The crown gripper is tilted by a cylinder that pushes with 78 kN on a pin between two horn plates. The horns stand 160 mm apart and are joined only at their root, on the gripper's beam. Tie them together along their outer edge, so that they can't lean over sideways.

That edge is straight and 280 mm long. It starts beside the pin, 40 mm from the pin's axis, and runs back toward the beam. The cylinder's eye fills the gap round the pin: it is 64 mm in diameter and swings as the gripper tilts.

Stones fall on this side. One to a rig, so 30 a year.

A flat plate welded between the horns makes a channel of them. It is 160 mm wide, to fill the gap, and 220 mm long.

It can't run the whole 280 mm. Set just below the horns' edges, its underside passes 27 mm from the pin's axis, and the eye has a radius of 32 mm. So the plate stops 58 mm short of the pin, which leaves about 32 mm between its end and the eye.

It therefore doesn't keep stones off the eye. At work it slopes down toward the pin, and stones that land on it slide to the eye: clear them away whenever the eye is greased.

I choose 8 mm S355. The horns carry the cylinder's thrust in their own plane, and the cover only has to hold them upright, so it can be thinner than a plate in the main load path. It lies about 5 mm below the horns' edges, and that step gives the fillet weld a seat along both sides.

CAD program (OpenSCAD, mm):

```openscad
// Crown horn cover.

$fn = 96;

GRIP_TUBE = 160;

module crown_horn_cover() {
    cube([220, 8, GRIP_TUBE], center = true);
}

crown_horn_cover();
```
